Inside a crawler's rubber track, something must back the straight run of the belt where it presses on the pipe wall. This replaceable piece does that.

- The belt's woven inner face runs 3.6 mm above a flat aluminium core.
- Two rows of lugs hang 2.1 mm below the belt's inner face; the free width between them is 14.6 mm. In the narrowest pipe, of 200 mm bore, the wall bends the belt's edges, and the lugs with them, another 0.6 mm toward the core.
- Measured from the front wheel's centre, the wheels leave 17 to 109 mm free. M2.5 threads in the core stand at 31.5 and 92 mm, on the centre line.
- Wall force: 106 N in use, 360 N when the robot is dragged out.
- Belt speed 9 m/min, wet, with grit. Low drag matters, and the belt must never touch a screw.
- 240 a year, plus spares.

This is a wear part that must spare the belt and run without grease, so I choose acetal. It is 3.5 mm thick, which leaves 0.1 mm under an unloaded belt, and 14 mm wide, 0.3 mm clear of the lugs on each side. At 78 mm long it spreads even 360 N to 360 / (78 x 14) = 0.33 MPa.

The lugs set the wear limit. With the belt pressed onto a new strip they clear the core by 3.5 - 2.1 = 1.4 mm, and in a 200 mm bore by 1.4 - 0.6 = 0.8 mm. The strip is changed after 0.6 mm of wear, which leaves them 0.2 mm, so it must not run longer. The screws have more in hand: their countersinks are deep enough to put the heads 1.2 mm below the running face, so at the change another 0.6 mm still covers the heads.

The corners are rounded to 3 mm. A flat strip needs no mould: it is faced, countersunk and cut round while stuck to a carrier, then turned over to take the carrier off.

CAD program (CadQuery, mm):

```python
"""Slide strip."""

import cadquery as cq

CLEAR = {1.6: 1.8, 2: 2.4, 2.5: 2.9, 3: 3.4, 4: 4.5}
BELT_WIDTH = 26
LUG_WIDTH = 5.7
BAND_HALF = BELT_WIDTH / 2 - LUG_WIDTH - 0.3
STRIP_FROM, STRIP_TO, STRIP_THICK, STRIP_SCREWS = 25, 103, 3.5, (31.5, 92)
STRIP_SINK = 1.2  # of the screws' heads under the running face; a strip is changed once it has worn 0.6


def make_slide_strip():
    return (
        cq.Workplane("XY", origin=(STRIP_FROM, 0, 0))
        .box(STRIP_TO - STRIP_FROM, 2 * BAND_HALF, STRIP_THICK, centered=(False, True, False))
        .edges("|Z")
        .fillet(3)
        .faces(">Z")
        .workplane(origin=(0, 0, 0))
        .pushPoints([(x, 0) for x in STRIP_SCREWS])
        .cskHole(CLEAR[2.5], 2.24 * 2.5 + 2 * STRIP_SINK, 90)
    )


result = make_slide_strip()
```
